In each side of a plastic prosthetic forearm this part anchors a hinge journal, which an M4 screw clamps with 2.5 kN that the plastic must not feel. From the ear's face next to the limb, going outward, there is a recess 20.4 mm wide and 1 mm deep, then a 10 mm bore to 4.8 mm, then a steel washer of 20 × 6.4 × 1.2 mm with the journal on it; the journal's 6.24 mm pilot comes through the washer and ends at 3.9 mm. The hinge pulls sideways with 306 N at 11 mm, beside a sweating elbow with only a foam pad between, and we use 400 a year.

The clamping force has to go from metal to metal, so the nut is 4.9 mm long, 0.1 mm more than the recess and bore together, and the washer lands on its end. A flange of 20 × 1 mm fills the recess. The ear's 3.8 mm lie between flange and washer in a gap of 3.9 mm: if they just filled it, an ear printed 0.1 mm too thick would keep the washer off the barrel and take the 2.5 kN itself. Any ear over 3.9 mm must be faced down to that. One of 3.8 mm lets the hinge rock by at most 0.1 mm across the washer's 20 mm, or 0.3°. Washer and journal stand 0.1 mm further out, within the hinge's side play of 0.2 mm, and the pilot ends at 4.0 mm, 0.1 mm short of the floor of its recess.

The side pull acts 6.1 mm beyond the barrel's end and tips the seat with 306 × 6.1 = 1.9 N m. On a ring of 6.4 to 9.5 mm it takes about 1.1 kN to keep that shut, and the screw gives 2.5 kN. The highest pressure is then about 95 MPa, which stainless 303 bears.

A recess of 6.3 × 1 mm centres the pilot and leaves 3.9 mm of M4 thread, of which the screw fills 3.8 mm, over five turns. The barrel is 10.06 mm, a light press in its bore. On a plain barrel that press would hold about 1 N m at best, and the screw is tightened with 2 N m, so the nut would turn with it. The barrel therefore has a straight knurl beside the flange, 2.5 mm long and 10.4 mm over its 40 crests. They stand 0.17 mm out of the barrel and bite over 2.2 mm beyond the bore's lead-in, so 2 N m press on the plastic with 2000 / (40 × 0.17 × 2.2 × 5.1) = 26 MPa, about half of what PA12 bears. Barrel end, recess and thread are turned in one chucking, so the journal stands square.

CAD program (FreeCAD, mm):

```python
"""Elbow nut."""

import FreeCAD as App
import Part
from FreeCAD import Vector

LEAD_IN = 0.3
EAR_Y = 31.5
BOSS_Y = 37.5
SEAT_WASHER = (20, 6.4, 1.2)  # the journal clamps it on the nut's barrel, metal on metal
NUT_FLANGE, NUT_D, NUT_PRESS = (20, 1), 10, 0.06  # the ear lies between this flange and the seat washer
NUT_KNURL = (10.4, 2.5, 40)  # over its crests, length and number of ridges; it keeps the nut from turning with the screw
EAR_PLAY = 0.1  # so that an ear printed a little too thick does not take the screw's force
NUT_H = BOSS_Y - SEAT_WASHER[2] - EAR_Y + EAR_PLAY
ELBOW_SCREW = (4, 18)
NUT_RECESS = (6.3, 1)

nut = Part.makeCylinder(NUT_FLANGE[0] / 2, NUT_FLANGE[1])
nut = nut.fuse(Part.makeCylinder((NUT_D + NUT_PRESS) / 2, NUT_H)).removeSplitter()
nut = nut.makeChamfer(LEAD_IN, [e for e in nut.Edges if abs(e.CenterOfMass.z - NUT_H) < 1e-4])
nut = nut.cut(Part.makeCylinder(ELBOW_SCREW[0] / 2, NUT_H + 2, Vector(0, 0, -1)))
nut = nut.cut(Part.makeCylinder(NUT_RECESS[0] / 2, NUT_RECESS[1] + 1, Vector(0, 0, NUT_H - NUT_RECESS[1])))

# The knurl's ridges, beside the flange
bite = (NUT_KNURL[0] - NUT_D) / 2
profile = [(0, -bite), (bite, 0), (0, bite), (0, -bite)]
wire = Part.makePolygon([Vector(NUT_D / 2 + x, y, NUT_FLANGE[1]) for x, y in profile])
ridge = Part.Face(wire).extrude(Vector(0, 0, NUT_KNURL[1]))
ridges = [ridge.rotated(Vector(0, 0, 0), Vector(0, 0, 1), i * 360 / NUT_KNURL[2]) for i in range(NUT_KNURL[2])]
nut = nut.multiFuse(ridges).removeSplitter()

result = nut
Part.show(result)
```
